A toy fish, 100,000 a year, clings by its edge to a kitten's mouth, and children pull it off and drop it many times. This is its front half; the back half meets it at a flat parting plane and sends in two 2.3 x 6 mm screws on the fish's long axis, 20 mm ahead of a datum point and 32 mm behind it; the point lies 37 mm behind the tip of the nose. The back's posts have sockets 5.2 mm wide and 1 mm deep for this half's bosses. Half of a magnet 8 mm in diameter and 8 mm long lies in it, its axis in the parting plane, pointing squarely at a flat on the edge, which it meets 3.5 mm behind and 16.8 mm beside the datum point and which is turned by 7 degrees. The magnet must never come out, yet must pull through its cover; the whole fish may fill 90 x 45 x 15 mm.

The half is an ABS moulding with 1.6 mm walls, drawn square to the parting. The fish is 78 mm long and 12 mm thick, so this half is 6 mm deep, with a bevelled edge that is easy on the hand.

The magnet decides the inside. A pocket with walls of about 1.25 mm holds it with 0.05 mm of room, closed toward the mouth by 1.0 mm of plastic. This thins to 0.7 mm at the pocket's upper corner, under the bevelled edge; that is too weak for a fish that is dropped many times, so the first millimetre of the pocket's roof behind the cover must be rounded to the magnet, which leaves 0.9 mm there and costs no pull. Further back the roof stays flat, as more plastic there could leave sink marks on the face. A thicker cover would cost pull, and an open pocket could let the magnet out. Once the back is screwed on, the magnet is enclosed on all sides.

Two 5 mm bosses take the screws, so no screw shows on this face. They stand 1 mm past the parting and enter the back's posts, which lines the halves up. Eye, gill, scales and tail rays are grooves 0.25 mm deep.

The part in CadQuery (millimetres):

```python
"""Fish front. The origin is the brief's datum point, in the parting plane; the nose points to -x and the face to +z."""

import cadquery as cq
from math import atan2, cos, degrees, dist, radians, sin, tan


def toward(start, length, angle):
    return start[0] + length * cos(radians(angle)), start[1] + length * sin(radians(angle))


def bearing(start, end):
    return degrees(atan2(end[1] - start[1], end[0] - start[0]))


THIN = 1.6
DRAFT, SEAM = 0.7, 0.05  # degrees; room round the magnet
GROOVE_W, GROOVE_DEEP = 0.6, 0.25
SCREW_D, PILOT_D, BOSS_D = 2.3, 1.95, 5  # thread-forming screws and their bosses
NEST = 1  # how far a boss enters its post
FISH_BODY, FISH_WAIST, FISH_LOBE, FISH_T, FISH_BEVEL = (-5, 32, 18), (24.5, 8), (32, 6, 9.3), 12, 2.2
FISH_MOUTH = (3.5, 16.8)
FISH_SKEW = 7
FISH_SCREWS = (-20, 32)
MAGNET_D, MAGNET_L, MAGNET_COVER = 8, 8, 1.1
SKEW = radians(FISH_SKEW)
FISH_FLAT = cq.Plane((*FISH_MOUTH, 0), (cos(SKEW), -sin(SKEW), 0), (sin(SKEW), cos(SKEW), 0))
SLOPE = tan(radians(DRAFT))


def turned(at, *profile):
    """A round feature about the vertical through at; the profile is (diameter, height above at)."""
    plane = cq.Plane(at, (cos(1), sin(1), 0), (sin(1), -cos(1), 0))
    corners = [(0, profile[0][1]), *[(d / 2, h) for d, h in profile], (0, profile[-1][1])]
    return cq.Workplane(plane).polyline(corners).close().revolve(360, (0, 0, 0), (0, 1, 0))


def fin(x, y, start, end, on):
    """A drafted rib along z, growing from start toward end: x and y are its limits at start."""
    grow = 2 * SLOPE * abs(end - start)
    width, height = x[1] - x[0], y[1] - y[0]
    return (
        cq.Workplane(on)
        .workplane(offset=start)
        .center((x[0] + x[1]) / 2, (y[0] + y[1]) / 2)
        .rect(width, height)
        .workplane(offset=end - start)
        .rect(width + grow, height + grow)
        .loft(ruled=True)
    )


def strokes(start, end, lines, width=GROOVE_W):
    """Thin blades along polylines, to cut grooves with."""
    blades = cq.Sketch()
    for line in lines:
        for a, b in zip(line, line[1:]):
            middle = ((a[0] + b[0]) / 2, (a[1] + b[1]) / 2)
            blades = blades.push([middle]).slot(dist(a, b), width, angle=bearing(a, b)).reset().clean()
    return cq.Workplane("XY", origin=(0, 0, start)).placeSketch(blades).extrude(end - start)


def boss(at, length, d=BOSS_D):
    """The drafted boss that a screw enters; at is the middle of its end."""
    return turned(at, (d, 0), (d + 2 * SLOPE * length, length))


def pilot(at, depth):
    return turned(at, (SCREW_D + 0.1, -0.5), (SCREW_D + 0.1, 0), (PILOT_D, 0.4), (PILOT_D - 2 * SLOPE * (depth - 0.4), depth))


def fish_form(inset):
    top = FISH_T / 2 - inset
    levels = ((-1, inset - SLOPE * 2), (top - FISH_BEVEL + inset / 2, inset + 0.1), (top, inset / 2 + FISH_BEVEL))
    ellipses = [
        cq.Wire.makeEllipse(
            FISH_BODY[1] - less_by,
            FISH_BODY[2] - less_by,
            cq.Vector(FISH_BODY[0], 0, z),
            cq.Vector(0, 0, 1),
            cq.Vector(1, 0, 0),
        )
        for z, less_by in levels
    ]
    form = cq.Workplane(obj=cq.Solid.makeLoft(ellipses, True))
    form = form.union(turned((FISH_WAIST[0], 0, 0), *[(2 * (FISH_WAIST[1] - less_by), z) for z, less_by in levels]))
    for y in (-FISH_LOBE[1], FISH_LOBE[1]):
        form = form.union(turned((FISH_LOBE[0], y, 0), *[(2 * (FISH_LOBE[2] - less_by), z) for z, less_by in levels]))
    flat = (
        cq.Workplane(FISH_FLAT.rotated((1, 0, 0)))
        .workplane(offset=-inset * 0.6)
        .rect(36, 400)
        .extrude(10 + inset * 0.6)
    )
    return form.cut(flat)


def fish_lines():
    """Eye, gill, scales and the rays of the tail."""
    arc = lambda centre, radius, start, end, steps=5: [toward(centre, radius, start + (end - start) * i / steps) for i in range(steps + 1)]
    return [arc((-26, 0), 3.4, 0, 360, 10), arc((-38, 0), 22, -30, 30), arc((-11, 5), 3.5, -70, 90), arc((-11, -4), 3.5, -90, 70), ((28, -2), (35, -8)), ((28, 2), (35, 8))]


screws = [(x, 0, -NEST) for x in FISH_SCREWS]
mouth = cq.Plane(FISH_FLAT.origin, FISH_FLAT.xDir, (0, 0, 1))
pocket = lambda grow, start, end: fin((-MAGNET_D / 2 - grow, MAGNET_D / 2 + grow), (-MAGNET_COVER - MAGNET_L - grow, -MAGNET_COVER + min(grow, 0.6)), start, end, mouth)

half = fish_form(0).cut(fish_form(THIN).cut(pocket(1.3, -2, 8)))
half = half.cut(pocket(SEAM, MAGNET_D / 2 + SEAM, -1))
half = half.cut(cq.Workplane("XY", origin=(0, 0, -5)).rect(400, 400).extrude(5))
for at in screws:
    half = half.union(boss(at, 6))
for at in screws:
    half = half.cut(pilot(at, 5.4))
half = half.cut(strokes(FISH_T / 2 - GROOVE_DEEP, FISH_T, fish_lines()))

result = half
```
